A walk-behind lifting machine has an equipment bay on each side, between an inner and an outer upright plate whose faces are 100 mm apart. This part closes the bay's rear end and passes up to 4.8 kN of vertical force from the outer plate to the inner one. Measured from the inner plate's face and the deck's top, the inner plate ends 129 mm up and the outer one 134 mm up. Up to two 9 mm cables and a 10 mm hose run through the wall, bundled round a point 26 mm from the inner plate and 103 mm above the deck, and mustn't chafe. The machine works outdoors, and 80 walls are needed a year.

The wall is a shear panel with one opening. I make it a flat 100 x 129 mm plate that fills the bay up to the inner plate's top edge, so it can be welded to deck and both uprights. It is laser-cut from 8 mm S355.

A 40 mm hole takes a rubber grommet with a 32 mm bore, which holds the bundle clear of the steel. The hole sits where the bundle runs and leaves 6 mm of plate toward the inner upright and the top.

At the hole 129 - 40 = 89 mm of height remains, so the shear stress is 4,800 / (8 x 89) = 7 MPa. Strength therefore doesn't set the thickness; 8 mm gives the grommet a firm edge and welds easily to thick neighbours. With no folds or countersinks, the same plate turned round serves the other bay.

The model, in CadQuery:

```python
"""Bay wall.

x runs outward from the middle of the bay, so the inner plate's face is at x = -50; y is the height above the floor, with the deck's top at 251.
"""

import cadquery as cq

HALF_W, SIDE_T = 294, 6
INSIDE = HALF_W - SIDE_T
DECK_Z = 245
BULKHEAD_T = 8
RAIL_X = 178
RAIL_T = 10
RAIL_Z = (150, 380)
SHELF_T = 6
BAY_GLAND = (214, 354)
TANK_X = 238

WIDTH = INSIDE - RAIL_X - RAIL_T
BOTTOM = DECK_Z + SHELF_T

result = (
    cq.Workplane("XY")
    .moveTo(-WIDTH / 2, BOTTOM)
    .rect(WIDTH, RAIL_Z[1] - BOTTOM, centered=False)
    .moveTo(BAY_GLAND[0] - TANK_X, BAY_GLAND[1])
    .circle(40 / 2)
    .extrude(BULKHEAD_T)
)
```
